Please design the driven axle of a 31.5 t laden rail cart. Distances are from the track's middle.

- Wheel hubs: both sides, from 650 to 790, bore 110, pressed on and keyed (28 x 16 x 110).
- Roller bearings: bore 100, from 821 to 867, centres at 844. An end plate with three M12 screws on a 32 radius clamps each inner ring against the hub, through a loose sleeve of 100.1 bore.
- Reducer: on one side only, a hollow shaft of 120 bore from 290 to 525, keyed (32 x 18 x 180). It must slide on by hand. A clamping collar of 120 bore sits inboard of it.

Each wheel load is up to 95 kN and acts as much as 100 inboard of the bearing's centre, while the axle turns. The peak torque is 3000 N m. Our lathe takes only 1000 between centres. 60 a year.

At 1732 long the axle is beyond the lathe. So it stays one piece of 120 C45 bar, whose ends are milled down and then ground between centres. Joining shorter pieces would put a joint where the bending is greatest. The centre holes have 60 degree countersinks, 12 across, to match a grinder's usual centres. In 90 degree ones these would bear only on the edge of the 5 pilot.

That bending is 95 kN x 0.100 m = 9.5 kN m. In the 110 wheel seat it gives 73 MPa, or about 80 at the keyway, and the shoulder at 650 has a 3 root radius to ease it. The torque adds 11 MPa in shear.

The wheel seats are ground to 110.08 and the journals to 100.03, for press fits. A 30 degree cone between them leads the hub onto its seat. From 290 to 650 the body is ground to 119.95, so the reducer slides; inboard of that the full 120 is left for the collar to grip.

Three keyways follow the keys, 10 deep at the hubs and 11 at the reducer. Each end stops 1 short of the bearing's face, so the end plate clamps the ring and not the axle.

The model, in build123d:

```python
"""Drive axle."""

import math
from build123d import *

X = Vector(1, 0, 0)
Z = Vector(0, 0, 1)
HANGING = (Align.CENTER, Align.CENTER, Align.MAX)
PITCH = {3: 0.5, 4: 0.7, 5: 0.8, 6: 1, 8: 1.25, 10: 1.5, 12: 1.75, 16: 2, 20: 2.5}
GAUGE, GAUGE_PLAY = 1435, 15  # flanges to suit 38 kg/m rails at 1435 inner gauge
FLANGE_T = 25
WHEEL_X = (GAUGE - GAUGE_PLAY) / 2 - FLANGE_T
WEB_Z = 27
WEB_W = 50
HUB_X = 650
INSULATION = 8
RING_T = 20
WEB_X = WHEEL_X + WEB_Z
RING_X = WEB_X + WEB_W + INSULATION
HUB_END = RING_X + RING_T
AXLE_D, SEAT_D, JOURNAL_D, LEAD_IN = 120, 110, 100, 3
SHOULDER_R, CONE_X, CONE_ANGLE, CONE_R = 3, 780, 30, 10  # the axles are too long for the lathe, so their ends are ball-milled and then ground
SHRINK = 0.08
BEARING_FIT = 0.03
SLIP = 0.05
SEAT_KEY = (28, 16, 110)
DRIVE_KEY = (32, 18, 180)
KEY_DEPTHS = {28: (10, 6.4), 32: (11, 7.4), 10: (5, 3.3)}  # DIN 6885: in the shaft, in the hub
HUB_KEY_X = (HUB_X + HUB_END) / 2
CENTRE_D, CENTRE_PILOT, CENTRE_DEPTH, CENTRE_POINT = 12, 5, 12, 1.5
BOX_X = 844
BEARING_W = 46
BEARING_X = BOX_X - BEARING_W / 2
AXLE_END = BEARING_X + BEARING_W - 1
KEEPER_SCREW = 12
KEEPER_SCREW_R = 32
KEEPER_TAP = 25
KEEPER_DRILL = 32
REDUCER_X = 407.5
HOLLOW_L = 235
COLLAR_X = REDUCER_X - HOLLOW_L / 2


def outline(points, plane=Plane.XY, rounds=()):
    """A closed outline as a sketch; rounds lists corners by their number, each with its radius."""
    with BuildSketch(plane) as sketch:
        Polygon(*points, align=None)
        for k, radius in rounds:
            fillet(sketch.vertices().sort_by_distance((*points[k], 0))[0], radius)
    return sketch.sketch


def section(points, rounds=()):
    """Half the section of a round piece, as radius and height."""
    return outline(points, Plane.XZ, rounds)


def ring_section(bore, outside, length, edge=0, start=0):
    """The section of a plain ring, with its four edges chamfered."""
    with BuildSketch(Plane.XZ) as sketch:
        with Locations((bore / 2, start)):
            Rectangle((outside - bore) / 2, length, align=Align.MIN)
        if edge:
            chamfer(sketch.vertices(), edge)
    return sketch.sketch


def circle_of(radius, count, start=0):
    return [(radius * math.cos(a), radius * math.sin(a)) for a in (math.radians(start + 360 * k / count) for k in range(count))]


def key_seat(key, shaft, z):
    """The floor of a shaft's keyway, facing +x."""
    with BuildSketch(key_plane(key, shaft, z)) as sketch:
        SlotOverall(key[2], key[0])
    return sketch.sketch


def key_plane(key, shaft, z):
    return Plane((shaft / 2 - KEY_DEPTHS[key[0]][0], 0, z), Z, X)


KEEPER_HOLES = circle_of(KEEPER_SCREW_R, 3)


def axle_outline():
    """One end, from the body outward, as radius and distance from the middle of the track. The cone leads the hub onto its seat."""
    seat, journal = (SEAT_D + SHRINK) / 2, (JOURNAL_D + BEARING_FIT) / 2
    foot = CONE_X + (seat - journal) / math.tan(math.radians(CONE_ANGLE))
    return [(AXLE_D / 2, HUB_X), (seat, HUB_X), (seat, CONE_X), (journal, foot), (journal, AXLE_END - LEAD_IN), (journal - LEAD_IN, AXLE_END)]


def axle_section():
    """The half toward +z."""
    return section([(AXLE_D / 2, 0), *axle_outline(), (0, AXLE_END), (0, 0)], [(2, SHOULDER_R), (4, CONE_R)])


def make_axle():
    with BuildPart() as axle:
        revolve(axle_section(), Axis.Z)
        extrude(key_seat(SEAT_KEY, SEAT_D, HUB_KEY_X), SEAT_KEY[1], mode=Mode.SUBTRACT)
        with Locations((0, 0, AXLE_END)):
            CounterSinkHole(CENTRE_PILOT / 2, CENTRE_D / 2, CENTRE_DEPTH, 60)  # to match the grinder's centres
            with Locations((0, 0, -CENTRE_DEPTH)):
                Cone(0, CENTRE_PILOT / 2, CENTRE_POINT, align=HANGING, mode=Mode.SUBTRACT)
            with Locations(*KEEPER_HOLES):
                Hole(KEEPER_SCREW / 2, KEEPER_TAP)
                Hole((KEEPER_SCREW - PITCH[KEEPER_SCREW]) / 2, KEEPER_DRILL)
        mirror(about=Plane.XY)
    return axle.part


with BuildPart() as axle:
    add(make_axle())
    revolve(ring_section(AXLE_D - SLIP, AXLE_D + 1, HUB_X - COLLAR_X, start=COLLAR_X), Axis.Z, mode=Mode.SUBTRACT)
    extrude(key_seat(DRIVE_KEY, AXLE_D, REDUCER_X), DRIVE_KEY[1], mode=Mode.SUBTRACT)

result = axle.part
```
